One of two side members of a cleaning robot's beam, this piece also carries air: it spans 2,326 mm between two end plates, bears about 6 kg of spread load, and takes 19 l/s from a 33 × 27 mm sleeve at its lower end, 10 mm above its middle. From its middle, with x outward and z up, M8 screws enter each end at (14, 34) and (−14, −34); 28 rubber nozzles with 9.4 mm stems leave its underside at x −14, z −40, tips leaning 20 degrees up the beam, from 102 mm at 78 mm pitch; a cover at z 40 and x 20 takes 4.2 mm tapping screws at x 0, placed 116, 167, 194, 1,002, 1,810, 2,030 and 2,210 mm along, and at z −12, four from 596 mm at 412 pitch; two 4 mm leads lie on its inner side. It works in dust, 1,000 a year.

Everything here runs the full length, so an extrusion in 6063-T6 does it in one section, sawn, drilled and anodised.

The box is 40 × 80 mm with 1.4 mm walls. The walls alone give 280,000 mm⁴, with which 6 kg makes it sag 0.5 mm; the thickened corners reduce that. The air moves at about 7 m/s inside, slow enough to feed all the nozzles from one end.

Two opposite corners are thickened into screw ports of 6.8 mm, tapped M8 for 23 mm at each end. A slot opens each port to the inside, so the section has one hollow and air reaches the port.

The lower port does a second job: the nozzles' 9.5 mm holes are drilled through its thick corner, which gives the glue a deep seat. Ribs make the wall 4.5 mm thick under the tapping screws. An L-shaped lip on the inner wall forms an open channel for the leads.

The model, in build123d:

```python
"""Right air duct."""

import math
from build123d import *

MODULE_L = 2278
HOOD_TOP_SCREW_Y = 92
BEAM_TOP = 163
COVER_T = 1
COVER_R = 3
DUCT_X, DUCT_W, DUCT_H, DUCT_WALL, DUCT_RIB = 102, 40, 80, 1.4, 4.5
PORTS, PORT_CORE, PORT_DEPTH = [(14, 34), (-14, -34)], 6.8, 23  # M8 screw ports, from the duct's middle
NOZZLE_D = 9.5
NOZZLE_SEAT = 10
NOZZLE_LEAN = 20
NOZZLE_FIRST, NOZZLE_PITCH, NOZZLES = 78, 78, 28
SIDE_SCREW_Y = [572 + 412 * k for k in range(4)]
SIDE_SCREW_Z = 110
TOP_SCREW_Y = (143, 2006)
PANEL_SCREW_Y = (170, 978, 1786)
CABLE_WAY = (75, 154)  # channel beside each duct
PLATE_IN = -24
BEAM_L = MODULE_L - 2 * PLATE_IN
DUCT_Z = BEAM_TOP - COVER_T - DUCT_H / 2
TAPPING_PILOT = 3.3
X, Y, Z = Vector(1, 0, 0), Vector(0, 1, 0), Vector(0, 0, 1)


def spot(point, z_dir=Z, x_dir=None):
    """A place whose z points along z_dir."""
    z_dir = Vector(z_dir).normalized()
    x_dir = Vector(x_dir or (X if abs(z_dir.Z) > 0.7 else Z))
    return Plane(point, x_dir - z_dir * x_dir.dot(z_dir), z_dir).location


def holes(places, d, reach=6):
    """Holes along the z of each place, through a wall."""
    with Locations(*places):
        Cylinder(d / 2, 2 * reach, mode=Mode.SUBTRACT)


DUCT_TOP_HOLES = sorted([*TOP_SCREW_Y, *PANEL_SCREW_Y, HOOD_TOP_SCREW_Y, MODULE_L - HOOD_TOP_SCREW_Y])
NOZZLE_Y = [NOZZLE_FIRST + NOZZLE_PITCH * k for k in range(NOZZLES)]


def duct_section(side):
    """Box section with two screw ports, ribs for the cover's screws, and a cable channel on its inner wall."""
    w, h, t = DUCT_W / 2, DUCT_H / 2, DUCT_WALL
    with BuildSketch() as room:
        Rectangle(DUCT_W - 2 * t, DUCT_H - 2 * t)
        for x, z in PORTS:
            with Locations((x * 1.5, z + math.copysign(x / 2, z))):
                RectangleRounded(26, 26, 6, mode=Mode.SUBTRACT)
        with Locations((3, h)):
            Rectangle(16, 2 * DUCT_RIB, mode=Mode.SUBTRACT)
        with Locations((w, SIDE_SCREW_Z - DUCT_Z)):
            Rectangle(2 * DUCT_RIB, 10, mode=Mode.SUBTRACT)
        for x, z in PORTS:
            with Locations((x, z)):
                Circle(PORT_CORE / 2)
                Rectangle(8, PORT_CORE / 2, rotation=225 if x > 0 else 45, align=(Align.MIN, Align.CENTER))
    with BuildSketch() as section:
        Rectangle(DUCT_W, DUCT_H)
        for corner, radius in (((w, h), COVER_R), ((-w, h), 2), ((-w, -h), 2), ((w, -h), 2)):
            fillet(section.vertices().sort_by_distance((*corner, 0))[0], radius)
        x, z = CABLE_WAY[0] - DUCT_X - 8.5, CABLE_WAY[1] - DUCT_Z - 8.5
        Polygon((x, z), (-w, z), (-w, z + t), (x + t, z + t), (x + t, z + 10), (x, z + 10), align=None)
        add(room.sketch, mode=Mode.SUBTRACT)
        if side < 0:
            mirror(about=Plane.YZ, mode=Mode.REPLACE)
    return section.sketch


def nozzle_seats(side):
    return [Pos(side * PORTS[1][0], y - PLATE_IN, -DUCT_H / 2) * Rot(NOZZLE_LEAN, 0, 0) for y in NOZZLE_Y]


def duct_holes(side):
    """Places, diameter and depth of all that is drilled in a duct."""
    return [([Pos(0, y - PLATE_IN, DUCT_H / 2) for y in DUCT_TOP_HOLES], TAPPING_PILOT, DUCT_RIB + 1),
            ([spot((side * DUCT_W / 2, y - PLATE_IN, SIDE_SCREW_Z - DUCT_Z), side * X) for y in SIDE_SCREW_Y], TAPPING_PILOT, DUCT_RIB + 1),
            ([seat * Rot(180, 0, 0) for seat in nozzle_seats(side)], NOZZLE_D, NOZZLE_SEAT + 5)]


def duct_ports(side):
    return [spot((side * x, y, z), out) for x, z in PORTS for y, out in ((0, -Y), (BEAM_L, Y))]


side = 1

with BuildPart() as duct:
    extrude(Plane.XZ * duct_section(side), BEAM_L, dir=Y)
    for places, d, depth in duct_holes(side):
        holes(places, d, depth)
    holes(duct_ports(side), 8, PORT_DEPTH)

result = duct.part
```
